- A drone's camera hangs from a motor under a plastic floor 1.5 mm thick. This part lies on the floor and keeps the motor's four screws from sinking into it.
- Datum: the motor's axis.
- M2 screws at (±8, ±8), heads 4 mm across, 5 mm long under the head. The motor's threads are 3.2 mm deep and begin at the floor's underside.
- A slip ring with a 13 mm flange sits on the floor in the middle.
- Free floor: 30 × 30 mm.
- Load: 0.3 kg hanging 75 mm below the floor, at 3 g from any side.
- 1,000 a year, inside a closed housing.

At 3 g the camera pulls sideways with 9 N on a 75 mm lever, or 0.68 N m. Across screws 16 mm apart that is about 21 N on each of two. Along a diagonal, one screw takes it over 22.6 mm: about 30 N. Under a 4 mm head alone, plastic would slowly creep and the screw would loosen.

One sheet lies under all four heads. The load spreads at about 45° through its thickness, so each screw presses on some 28 mm² of plastic instead of 9 mm², at about a third of the pressure. I laser-cut it from 1.21 mm aluminium 5052. That thickness leaves 2.3 mm of each screw in the motor's thread.

The plate is 22 mm square with rounded corners, which keeps 1.9 mm outside each screw hole. The 13.6 mm centre hole clears the slip ring's flange by 0.3 mm all round, and 3.4 mm of metal remains between it and the screws. It needs no coating inside the housing.

CAD program (FreeCAD, mm):

```python
"""Pan plate."""

import FreeCAD as App
import Part
from FreeCAD import Vector

SHEET_THIN = 1.21
CLEAR = {2: 2.2, 2.2: 2.4, 2.5: 2.7, 2.9: 3.2, 3: 3.2, 4: 4.3}
PAN_SCREW = 8


def corners(x, y):
    return [(i * x, j * y) for i in (-1, 1) for j in (-1, 1)]


def pan_plate(thickness):
    """Spreads the pan motor's screws over the base's floor."""
    side = 2 * PAN_SCREW + 6
    plate = Part.makeBox(side, side, thickness, Vector(-side / 2, -side / 2, 0))
    upright = [
        e for e in plate.Edges
        if abs(e.Vertexes[0].Z - e.Vertexes[-1].Z) > thickness / 2
    ]
    plate = plate.makeFillet(3, upright)

    holes = [Part.makeCylinder(6.8, thickness + 2, Vector(0, 0, -1))]
    for x, y in corners(PAN_SCREW, PAN_SCREW):
        holes.append(Part.makeCylinder(CLEAR[2] / 2, thickness + 2, Vector(x, y, -1)))
    return plate.cut(holes)


thickness = SHEET_THIN

result = pan_plate(thickness)
Part.show(result)
```
